In a robot's head a stepper motor drives the lifting screw through a short toothed belt. The part holds the motor and lets the belt be tensioned.

- Datum: x from the head's middle, y forward from the frame's rear face, z up from the bearing block's flat top.
- Motor: hangs below z 0, shaft up, axis nominally at (2, −31.3). 60 square, pilot 36, four M4 screws from below on a 50 square.
- Screw axis at (30, 35); belt 17.4 above the motor's face, peak pull 84 N.
- Bearing block: top reaches from y 0 to 19, and right of x 9 to y 55, with M4 threads at (−20, 13) and (4, 13). A bearing cap, 44 across, stands on it round the screw's axis.
- Tensioning: at least 1 mm either way.
- Cover inside at x ±58, y −63.
- 400 a year.

The motor hangs behind the bearing block, so the plate is an L: a 60 mm square over the motor and a 40 mm wide tongue forward onto the block. The tongue stops at x 12, which keeps it clear of the bearing cap even when pushed fully forward.

Steel, 4 mm thick, takes M4 threads for the motor's screws, so no nuts are needed above, where the belt runs. The belt pulls 15.4 mm above the plate's middle. At the slots 31 mm of width remain: 84 x 15.4 / (31 x 4² / 6) = 16 MPa, far below the 235 MPa at which mild steel yields. Over the 14 mm from the motor to the slots' screws it bends by 84 x 15.4 x 14 / (210 000 x 31 x 4³ / 12) = 0.0005 rad, which moves the pulley by 0.01 mm, so it stays stiff.

Two slots let the plate slide 1.5 mm back in y, where the motor is still 0.2 mm clear of the cover. Forward it goes only 1.3 mm, until the motor meets the bearing block's rear face. The belt runs at an angle to that, so its centres grow by 1.5 x 66.3 / 72 = 1.4 mm or shrink by 1.3 x 66.3 / 72 = 1.2 mm, both more than the 1 mm asked. The pilot hole is 36.3 mm.

It is flat, so it is laser-cut, tapped in a jig and zinc-plated against rust.

CAD program (CadQuery, mm):

```python
"""Motor plate."""

import math
import cadquery as cq

CLEAR = {2.5: 2.9, 3: 3.4, 4: 4.5, 5: 5.5, 6: 6.6, 8: 9}

MOTOR_S = 60
MOTOR_PILOT = 36
MOTOR_FIXINGS = [(x, y) for x in (-25, 25) for y in (-25, 25)]
BELT_PITCH = 3
SCREW_X = 30
SCREW_Y = 35
Z_CENTRES = 24 * BELT_PITCH
Z_MOTOR_X = 2
Z_MOTOR_Y = SCREW_Y - math.sqrt(Z_CENTRES ** 2 - (SCREW_X - Z_MOTOR_X) ** 2)
PLATE_FIXINGS = [(-20, 13), (4, 13)]
PLATE_T, PLATE_TONGUE, PLATE_SLOT = 4, (12, 21), 3

left, right = Z_MOTOR_X - MOTOR_S / 2, Z_MOTOR_X + MOTOR_S / 2
rear, front = Z_MOTOR_Y - MOTOR_S / 2, Z_MOTOR_Y + MOTOR_S / 2
tongue_x, tongue_y = PLATE_TONGUE

plate = (
    cq.Workplane("XY")
    .polyline([(left, rear), (right, rear), (right, front), (tongue_x, front), (tongue_x, tongue_y), (left, tongue_y)])
    .close()
    .extrude(PLATE_T)
    .edges("|Z")
    .fillet(3)
)

plate = (
    plate.faces(">Z")
    .workplane(origin=(Z_MOTOR_X, Z_MOTOR_Y, PLATE_T))
    .hole(MOTOR_PILOT + 0.3)
    .pushPoints(MOTOR_FIXINGS)
    .hole(4)  # tapped M4
)

# slots that tension the belt
plate = (
    plate.faces(">Z")
    .workplane(origin=(0, 0, PLATE_T))
    .pushPoints(PLATE_FIXINGS)
    .slot2D(PLATE_SLOT + CLEAR[4], CLEAR[4], 90)
    .cutThruAll()
)

result = plate
```
